When our survey drone lands on grass or gravel, the foam fin under its tail would be first to scrape. It needs a small skid there, 3,000 a year.

The datum is the fin's lower edge. The aircraft's main runners touch the ground 720 mm further forward and 25 mm below that edge. Standing on runners and skid, it should sit within one degree of level.

The fin is made as two foam halves, glued together on the middle plane, and is about 10 mm thick at its lower edge here and over 20 mm thick 15 mm higher. The skid may be enclosed between them. The foam is soft and must not be split.

Loads at the skid's tip: 30 N backward as it drags, or 15 N sideways when the tail swings. Stones will wear it.

Dragging over gravel calls for a tough plastic that wears slowly, so I use PA6, injection moulded as a flat piece 4 mm thick.

One degree over 720 mm is 12.6 mm, so the tip must stand at least 12.4 mm below the fin. It stands nearly 14 mm below. The front edge slopes backward, so that the skid rides over stones and does not hook them.

A root 25 mm deep and at least 35 mm long lies between the fin halves. Its underside follows the fin's edge, which rises slightly toward the rear. Its rear end slopes back by 8 mm on the way up, so the closed foam keeps it from dropping out by shape as well as by glue. The seat in the fin halves follows the same outline, 0.1 mm larger all round.

Just below the fin's edge the section is 14 x 4 mm. A drag of 30 N at 14 mm gives 3 MPa, and 15 N from the side gives 6 MPa; both are small for nylon. The foam is not so strong, and it sets the size of the root: light moulded foam yields at about 0.2 MPa. With the 15 N from the side, a root 13 mm deep and 18 mm long would press into it with 15 / (18 x 13) + 6 x 15 x 20.5 / (18 x 13²) = 0.7 MPa at the fin's edge, and the skid would tear loose. At 25 mm deep and 35 mm long, the pressure is 15 / (35 x 25) + 6 x 15 x 26.5 / (35 x 25²) = 0.13 MPa. The tip lies about 14 mm ahead of the root's middle, so the same load also twists the root, which adds 6 x 15 x 14 / (25 x 35²) = 0.04 MPa at its front. That makes 0.17 MPa, still below the foam's yield, but not by much. The drag goes into the foam through the glue on the root's two flat sides: 30 / (2 x 35 x 25) = 0.02 MPa of shear, to which its leverage adds about 0.06 MPa at the corners. From 9 mm above the fin's edge, the root starts 8 mm further back, which leaves 3 mm of foam round the hollow for the servo leads in the fin. All profile corners are rounded to 2 mm, which keeps sharp points out of the foam.

The model, in CadQuery:

```python
"""Tail skid, in side view: x runs aft from the aircraft's nose, y up; the fin's lower edge is at y = 27, and rises slightly aft."""

import cadquery as cq

# the root is stepped at its front, clear of the hollow for the servo leads
TAIL_SKID, TAIL_SKID_T = [(1000, 36), (1000, 27), (1010, 13), (1019, 15), (1014, 27), (1041, 29), (1049, 52), (1008, 52), (1008, 36)], 4

skid = (
    cq.Workplane("XY")
    .polyline(TAIL_SKID)
    .close()
    .extrude(TAIL_SKID_T / 2, both=True)
    .edges("|Z")
    .fillet(2)
)

result = skid
```
